- Carries one core's current through a small stackable toy plug: down into a port, and up into the next plug.
- 1,200,000 a year, placed by hand.
- Datum: plug underside, middle of the contact slot (x = 0).
- Below: a spring blade, inner face at x 0.6, 0.25 thick, its tip at z 1.7. The contact must push it outward by 0.25.
- Inside the plug: floor at z 3, ceiling at 5.2. A backing tongue, face at x 0.68, hangs down to z 1.1. Ribs stand behind the contact at x 0.88. The holes in floor and ceiling are 1.4 wide.
- Above: the next plug sits at z 6.4, and an identical contact slides down inside this one's upper end. The ring around it ends at z 8.2; the slot's wall is at x 1.25.
- A ribbon core is soldered on between floor and ceiling.
- 0.8 A running; plugged and unplugged by children.

The same strip must be a stiff leg below and a spring above. Phosphor bronze does both, and a progressive die makes it with a single bend.

Its outer face stands at x 0.85, which moves the port's blade by the required 0.25. The tongue backs the leg. The last 0.8 turns inward by 40 degrees: this leads the leg past the blade, and hooks under the tongue.

The upper end is short and is pushed aside by its own thickness. Force therefore grows with the fourth power of thickness: 0.25 strip would press 7.7 times as hard as the 0.15 chosen. It ends at z 8.1, just inside the ring.

The strip is 1.2 wide to pass the 1.4 holes. Between floor and ceiling it widens to 2.0, with 0.03 left above and below. These wings can't pass the holes, so plugging can't push the contact out, and they bear on the ribs.

The part in FreeCAD (millimetres):

```python
"""Plug contact. x is measured from the middle of the slot. The leg meets a port's blade; the upper end is the blade for a plug stacked on this one."""

import math
import FreeCAD as App
import Part
from FreeCAD import Vector

PLATE = 3.2
STUD_H = 1.8
WALL = 1.2
CONTACT_T = 0.25
CONTACT_W = 1.2
CONTACT_WING = 2
CONTACT_X = 0.6  # inner face of a port's blade at rest; a plug's leg bends it aside by the blade's own thickness
PLUG_CONTACT_T = 0.15  # thinner, as its short upper end must give way to a plug that is stacked on it
PLUG_CONTACT_X = CONTACT_X + CONTACT_T - PLUG_CONTACT_T
CONTACT_KNEE_Z, CONTACT_TOE, CONTACT_TOE_ANGLE, CONTACT_BEND_R = 0.9, 0.8, 40, 0.3  # the leg's lead-in
PLUG_H = 2 * PLATE
PLUG_DECK = 3
PLUG_CEILING = PLUG_H - WALL


def polar(r, degrees):
    return r * math.cos(math.radians(degrees)), r * math.sin(math.radians(degrees))


PLUG_CONTACT_TOP = PLUG_H + STUD_H - 0.1

middle, (drop, inward) = PLUG_CONTACT_X + PLUG_CONTACT_T / 2, polar(CONTACT_TOE, CONTACT_TOE_ANGLE)
toe_x, toe_z = middle - inward, CONTACT_KNEE_Z - drop

# centre of the bend at the knee
bend_x = PLUG_CONTACT_X - CONTACT_BEND_R
bend_z = CONTACT_KNEE_Z + (middle - bend_x) * math.tan(math.radians(CONTACT_TOE_ANGLE / 2))


def side_point(x, z):
    return Vector(x, -CONTACT_W / 2, z)


def bend_point(r, degrees):
    dx, dz = polar(r, degrees)
    return side_point(bend_x + dx, bend_z + dz)


def bend(r):
    """The arc of the knee, from the toe up to the leg."""
    return Part.Arc(bend_point(r, -CONTACT_TOE_ANGLE), bend_point(r, -CONTACT_TOE_ANGLE / 2), bend_point(r, 0))


inner_r, outer_r = CONTACT_BEND_R, CONTACT_BEND_R + PLUG_CONTACT_T
dx, dz = polar(PLUG_CONTACT_T / 2, -CONTACT_TOE_ANGLE)
toe_inner = side_point(toe_x - dx, toe_z - dz)
toe_outer = side_point(toe_x + dx, toe_z + dz)
top_inner = side_point(PLUG_CONTACT_X, PLUG_CONTACT_TOP)
top_outer = side_point(PLUG_CONTACT_X + PLUG_CONTACT_T, PLUG_CONTACT_TOP)

section = Part.Wire([
    Part.LineSegment(toe_inner, toe_outer).toShape(),
    Part.LineSegment(toe_outer, bend_point(outer_r, -CONTACT_TOE_ANGLE)).toShape(),
    bend(outer_r).toShape(),
    Part.LineSegment(bend_point(outer_r, 0), top_outer).toShape(),
    Part.LineSegment(top_outer, top_inner).toShape(),
    Part.LineSegment(top_inner, bend_point(inner_r, 0)).toShape(),
    bend(inner_r).toShape(),
    Part.LineSegment(bend_point(inner_r, -CONTACT_TOE_ANGLE), toe_inner).toShape(),
])
strip = Part.Face(section).extrude(Vector(0, CONTACT_W, 0))

wing = Part.makeBox(
    PLUG_CONTACT_T,
    CONTACT_WING,
    PLUG_CEILING - PLUG_DECK - 2 * 0.03,
    Vector(PLUG_CONTACT_X, -CONTACT_WING / 2, PLUG_DECK + 0.03),
)

result = strip.fuse(wing).removeSplitter()
Part.show(result)
```
